A foam pad picks up cartons by suction, and this plate feeds each of its 24 windows from one chamber without letting an open window spoil the rest. From the centre, the windows (30 × 44 mm) lie at x = ±37 and ±79, y = ±27, ±81 and ±135; the pad is bonded flat to the plate's underside and gets replaced. Above, a gasket and a gripper body of 220 × 344 mm with 4 mm corners take sixteen M3 screws at x = ±44 and ±103, y = ±54 and ±165, and leave the plate unsupported over areas up to 80 × 102 mm. The pump moves 300 l/min and pulls up to 0.7 bar; 200 plates a year are needed.

With all windows open the pump must still have flow to spare. I give each window one Ø1 hole, which I estimate leaks 7 l/min: 24 × 7 = 168 of the 300. The flow goes with the square of the diameter, so these holes are drilled, while the laser cuts the outline.

The plate is 5052-H32, 3 mm thick. Over the largest free area full vacuum gives about 0.4 × 0.07 × 80² / 3² = 20 MPa, which the alloy bears easily. With its edges taken as free to tilt, the plate bows by about 0.07 × 0.07 × 80⁴ / (70 000 × 3³) = 0.1 mm, so it stays flat enough for the foam.

The sixteen holes are countersunk from below to a 6.7 mm mouth, and the heads end flush with the face the pad is bonded to. The cone takes 1.7 of the 3 mm. All the screws lie between or outside the windows, so the foam covers every head and none leaks into a window.

The part in CadQuery (millimetres):

```python
"""Port plate."""

import cadquery as cq

CLEARANCE = {3: 3.4, 4: 4.5, 5: 5.5, 6: 6.6, 10: 11, 12: 13.5}
CONE_HEAD = 2.24  # ISO 10642 head over thread diameter
GRIPPER_X = 220
GRIPPER_Y = 344
GRIPPER_CORNER = 4
PORT_PLATE = 3
PORT_D = 1  # a restrictor: an uncovered port leaks 7 l/min of the ejector's 300
PORTS = [(x, y) for x in (-79, -37, 37, 79) for y in (-135, -81, -27, 27, 81, 135)]
PORT_SCREWS = [(x, y) for x in (-103, -44, 44, 103) for y in (-165, -54, 54, 165)]
PORT_SCREW = 3


def make_port_plate():
    return (
        cq.Workplane("XY")
        .box(GRIPPER_X, GRIPPER_Y, PORT_PLATE, centered=(True, True, False))
        .edges("|Z")
        .fillet(GRIPPER_CORNER)
        .faces("<Z")
        .workplane(origin=(0, 0, 0))
        .pushPoints(PORTS)
        .hole(PORT_D)
        .pushPoints(PORT_SCREWS)
        .cskHole(CLEARANCE[PORT_SCREW], CONE_HEAD * PORT_SCREW, 90)
    )


result = make_port_plate()
```
